- A lever that pulls a pressure cooker's lid up against its seat, and keeps pulling as the seal settles.
- Origin: the vent's axis, at the level of the lever's bed in the lid. Distances run toward the handle.
- Vent: a 10 mm collar, 2 mm long, locates the lever; a 15 mm hexagon clamps it from above. The bed is 20.2 mm wide, with a round end of 14.1 mm radius about the vent.
- Fulcrum: a post at 105.5 mm, 0.8 mm up, with 20.6 mm between its ears.
- Latch: a loop of 3 mm wire pulls the tip down. Latched, the wire's axis is at 233.9 mm, 11.3 mm below the origin. It must not slip off the end.
- A grip is fixed on top by two 4 mm studs, 32 and 92 mm from the wire.
- Wanted: about 65 N on the lid, losing less than a tenth when the seal settles by 1 mm. The tip can be squeezed 20 mm further, by a palm 52 mm from the wire, and must spring back.
- Steam and washing-up; 200,000 a year.

The lever has to be its own spring, so I make it one strip, 20 by 2.28 mm. With arms of 105 and 128 mm, its tip gives 0.32 mm per newton. An 8° bend over the post, 18 mm at the tip, then takes 55 N and puts about 65 N on the lid. Settling by 1 mm costs the lid about 5 N. A 2 mm strip would give only two thirds of the force.

Latched, the stress over the post is 410 MPa; 20 mm further, under the palm, it is about 1,000 MPa. Stainless 420, hardened to about 50 HRC, yields near 1,350 MPa and resists washing-up.

It is cut and bent in a progressive die, then hardened. The program draws it free, as it leaves the die: straight over the post, because a lever formed to its latched shape would not pull at all. From 14 mm beyond the vent it rises by 2.5°. That lifts it by 3.9 mm at the post, and the load bends it back by 3.3 mm, which brings it within 0.2 mm of the post's height with the lid level. A rise of 0.5° would fit only an unbent strip; under load it would tilt the lid by nearly 2°. The tip narrows to 15 mm and curls up, which keeps the wire from slipping off. The curl's inner radius is 3.5 mm, 1.5 thicknesses. The end at the vent is an arc of 14 mm radius, to fit the bed. Holes are 10.2 mm for the collar and 4.4 mm for the studs, all away from the post.

CAD program (FreeCAD, mm):

```python
"""Lever, drawn free, as it leaves the die."""

import math

import FreeCAD as App
import Part
from FreeCAD import Vector

LEVER_W = 20
LEVER_T = 2.28
LEVER_NOSE = 14
LEVER_FLAT = 14
LEVER_ARM = 217.4  # straight from the rise to the hook; only latching bends it over the post
RISE, RISE_R = 2.5, 70  # makes up for the strip's bending between vent and post, and keeps the lid level
HOOK_R, HOOK_LEG, HOOK_W, HOOK_CORNER, NECK_X, NECK_L, NECK_R = 3.5, 2.3, 15, 1.5, 2, 6, 3
WIRE_D = 3
STUD_X = (32, 92)
STUD_HOLE = 4.4
COLLAR_D = 10
VENT_PLAY = 0.2
FLAT = App.Placement()
SPAN = App.Placement(
    Vector(-LEVER_FLAT, 0, RISE_R + LEVER_T), App.Rotation(Vector(0, 1, 0), RISE)
) * App.Placement(Vector(0, 0, -RISE_R - LEVER_T), App.Rotation())
ARM = SPAN * App.Placement(Vector(-LEVER_ARM, 0, LEVER_T + WIRE_D / 2), App.Rotation())


def at(frame, x, z):
    """The point (x, z) of a frame, in the side view."""
    return frame.multVec(Vector(x, 0, z))


def bend(frame, x, z, radius, angle):
    """The arc about (x, z) of a frame, from its lowest point through angle towards the hook."""
    points = []
    for a in (0, math.radians(angle / 2), math.radians(angle)):
        points.append(at(frame, x - radius * math.sin(a), z - radius * math.cos(a)))
    return Part.Arc(*points).toShape()


def line(start, end):
    return Part.LineSegment(start, end).toShape()


side, neck = LEVER_W / 2, HOOK_W / 2
top = -WIRE_D / 2
bottom = top - LEVER_T
hook_z = top + HOOK_R
hook_out = HOOK_R + LEVER_T

profile = Part.Wire([
    line(at(FLAT, 0, 0), at(FLAT, -LEVER_FLAT, 0)),
    bend(FLAT, -LEVER_FLAT, RISE_R + LEVER_T, RISE_R + LEVER_T, RISE),
    line(at(SPAN, 0, 0), at(ARM, 0, bottom)),
    bend(ARM, 0, hook_z, hook_out, 90),
    line(at(ARM, -hook_out, hook_z), at(ARM, -hook_out, hook_z + HOOK_LEG)),
    line(at(ARM, -hook_out, hook_z + HOOK_LEG), at(ARM, -HOOK_R, hook_z + HOOK_LEG)),
    line(at(ARM, -HOOK_R, hook_z + HOOK_LEG), at(ARM, -HOOK_R, hook_z)),
    bend(ARM, 0, hook_z, HOOK_R, 90),
    line(at(ARM, 0, top), at(SPAN, 0, LEVER_T)),
    bend(FLAT, -LEVER_FLAT, RISE_R + LEVER_T, RISE_R, RISE),
    line(at(FLAT, -LEVER_FLAT, LEVER_T), at(FLAT, 0, LEVER_T)),
    line(at(FLAT, 0, LEVER_T), at(FLAT, 0, 0)),
])
lever = Part.Face(profile).translated(Vector(0, -LEVER_W, 0)).extrude(Vector(0, 2 * LEVER_W, 0))

# the tip narrows to the hook
half = [
    (2 * LEVER_ARM + LEVER_W, side),
    (NECK_X + NECK_L, side),
    (NECK_X, neck),
    (-LEVER_W, neck),
]
outline = half + [(x, -y) for x, y in reversed(half)]
polygon = Part.makePolygon([Vector(x, y, -LEVER_W) for x, y in outline + outline[:1]])
plan = Part.Face(polygon).extrude(Vector(0, 0, 2 * LEVER_W))
neck_edges = [
    e for e in plan.Edges
    if 0 < e.CenterOfMass.x < LEVER_W and abs(e.CenterOfMass.z) < 1
]
plan = plan.makeFillet(NECK_R, neck_edges)
plan.Placement = ARM
lever = lever.common(plan)

hook_corners = []
for edge in lever.Edges:
    centre = ARM.inverse().multVec(edge.CenterOfMass)
    if centre.z > hook_z + HOOK_LEG - 0.1 and abs(centre.y) > 1:
        hook_corners.append(edge)
lever = lever.makeFillet(HOOK_CORNER, hook_corners)

# the nose is an arc about the vent
nose_x = (LEVER_NOSE**2 - side**2) ** 0.5
nose = Part.Face(Part.Wire([
    line(Vector(0, -side, 0), Vector(nose_x, -side, 0)),
    Part.Arc(Vector(nose_x, -side, 0), Vector(LEVER_NOSE, 0, 0), Vector(nose_x, side, 0)).toShape(),
    line(Vector(nose_x, side, 0), Vector(0, side, 0)),
    line(Vector(0, side, 0), Vector(0, -side, 0)),
])).extrude(Vector(0, 0, LEVER_T))
lever = lever.fuse(nose).removeSplitter()

lever = lever.cut(Part.makeCylinder((COLLAR_D + VENT_PLAY) / 2, 2 * LEVER_W, Vector(0, 0, -LEVER_W)))
arm_normal = ARM.Rotation.multVec(Vector(0, 0, 1))
for x in STUD_X:
    lever = lever.cut(Part.makeCylinder(STUD_HOLE / 2, 2 * LEVER_W, at(ARM, x, -LEVER_W), arm_normal))

result = lever.removeSplitter()
Part.show(result)
```
